Inside a toy's motor block, the gear motor's short shaft must drive a standard cross axle that a child pushes in and pulls out. Design the part that joins them. Datum: front face of the gearbox, on the shaft's axis.

- **Shaft:** 3 mm, 2.5 mm over the flat, ending at 3.5 mm. A 4 mm boss round it ends at 0.7 mm.
- **Axle:** 4.8 mm over the tips, arms 1.85 mm. It must stay in by friction.
- **Housing:** fixed stop faces at 1.3 mm, above and below the shaft, beginning about 4 mm from the axis. The end wall runs from 7.15 to 8.2 mm with a 7.3 mm bore, dry polycarbonate. Nothing may reach past 8.4 mm, where the next brick's space begins. Between stops and wall there is room for 13 mm diameter.

It turns at 300 rpm with 8 mN m, or 27 stalled. Fitting an axle takes about 15 N, and neither push nor pull should load the gearbox. We need 40,000 a year.

Acetal runs dry in the polycarbonate bore and springs enough to grip, so the part is moulded in it. It starts at 0.9 mm, clear of the boss, and is 7.3 mm long, ending flush with the end wall's outer face.

The rear 2.7 mm has a flatted bore, 0.08 mm tighter than the shaft, for a press fit. The remaining 4.6 mm is the cross socket. It drives by the flanks but grips only two of the four tips, by 0.02 mm each, so the hub can spring oval instead of being stretched all round.

A 7 mm nose turns in the end wall with 0.3 mm of clearance. Behind it is a drum, 11.2 mm across. Its rear rim runs 0.1 mm before the stop faces and takes the push; on a pull its front meets the end wall after at most 0.15 mm, so the shaft needs that much end play forward, and 0.1 mm back, to spare the gearbox.

The pull sets both lengths. A drum that ends 0.2 mm sooner, with a nose 0.1 mm longer, misses a need either way: its front gap is 0.35 mm, so a pull brings the nose from 8.3 out to 8.65 mm, 0.25 mm past the limit, and with less end play the gearbox takes the pull. With the drum's front at 7 mm (`DRUM_TO` 6.1) and the nose ending at 8.2 mm (`COUPLING_L` 7.3), the nose stays within 8.35 mm. The shaft still needs 0.25 mm of end play in all, so the motor must be bought with it.

The drum is a 0.9 mm skirt on a 1.2 mm web, open to the rear. That keeps the walls thin, and the groove draws with the shaft bore, so no slides are needed.

The model, in CadQuery:

```python
"""Coupling. Its rear face is z = 0, 0.9 mm in front of the gearbox. Pressed on the motor's flatted shaft; its nose takes a cross axle, and the drum the end thrust both ways."""

import math

import cadquery as cq

AXLE_D = 4.8
AXLE_ARM = 1.85
GRIP = 0.04  # the flatted bore presses this far into the shaft all round; this needs moulds that hold gripping sizes to 0.02
LIGHT_GRIP = 0.02  # the cross socket presses this far into each of the two tips that it grips
LEAD_IN = 0.3
SHAFT_D = 3
SHAFT_FLAT = 2.5
COUPLING_L = 7.3  # on a pull the nose still stays out of the next brick's space
COUPLING_HUB_D = 7
DRUM_D, DRUM_FROM, DRUM_TO, DRUM_WALL = 11.2, 0.5, 6.1, 0.9  # its front runs at most 0.15 behind the end wall, which takes a pull
SOCKET_FROM = 2.7


def cross(along_x, along_y, arm, z):
    """A cross with round tips, so far across them each way."""
    rx, ry, a = along_x / 2, along_y / 2, arm / 2
    x, y = math.sqrt(rx**2 - a**2), math.sqrt(ry**2 - a**2)  # where the flanks meet the tips
    c = a + 0.4  # where the inner fillets end
    m = c - 0.4 * math.sqrt(0.5)
    return (
        cq.Workplane("XY", origin=(0, 0, z))
        .moveTo(x, -a)
        .threePointArc((rx, 0), (x, a))
        .lineTo(c, a)
        .threePointArc((m, m), (a, c))
        .lineTo(a, y)
        .threePointArc((0, ry), (-a, y))
        .lineTo(-a, c)
        .threePointArc((-m, m), (-c, a))
        .lineTo(-x, a)
        .threePointArc((-rx, 0), (-x, -a))
        .lineTo(-c, -a)
        .threePointArc((-m, -m), (-a, -c))
        .lineTo(-a, -y)
        .threePointArc((0, -ry), (a, -y))
        .lineTo(a, -c)
        .threePointArc((m, -m), (c, -a))
        .close()
        .val()
    )


def cross_bar(sizes, levels):
    """A cross along z through levels (z, how far each face stands out there)."""
    return cq.Solid.makeLoft([cross(*[size + 2 * out for size in sizes], z) for z, out in levels], True)


def cross_hole(levels):
    """The hole for a cross axle. It drives by the flanks and grips only two tips, so that the hub springs oval:
    an axle takes about 15 N to push in."""
    return cross_bar((AXLE_D - 2 * LIGHT_GRIP, AXLE_D + 3 * LIGHT_GRIP, AXLE_ARM + LIGHT_GRIP), levels)


hub, drum, web = COUPLING_HUB_D / 2, DRUM_D / 2, DRUM_TO - 1.2
bore = (
    cq.Workplane("XY")
    .circle(SHAFT_D / 2 - GRIP)
    .extrude(SOCKET_FROM)
    .cut(
        cq.Workplane("XY")
        .center(0, SHAFT_FLAT - GRIP)
        .rect(SHAFT_D, SHAFT_D)
        .extrude(SOCKET_FROM)
    )
)
coupling = (
    cq.Workplane("XZ")
    .polyline([(0, 0), (hub - 0.1, 0), (hub, web), (drum - DRUM_WALL - 0.1, web), (drum - DRUM_WALL, DRUM_FROM), (drum, DRUM_FROM), (drum - 0.1, DRUM_TO),
               (hub, DRUM_TO), (hub, COUPLING_L - LEAD_IN), (hub - LEAD_IN, COUPLING_L), (0, COUPLING_L)])
    .close()
    .revolve(360, (0, 0, 0), (0, 1, 0))
    .cut(bore)
    .cut(cq.Workplane(obj=cq.Solid.makeCone(SHAFT_D / 2 + LEAD_IN, SHAFT_D / 2 - 0.6, LEAD_IN + 0.6)))
    .cut(cq.Workplane(obj=cross_hole([(SOCKET_FROM, 0), (COUPLING_L - LEAD_IN, 0), (COUPLING_L, LEAD_IN)])))
)

result = coupling
```
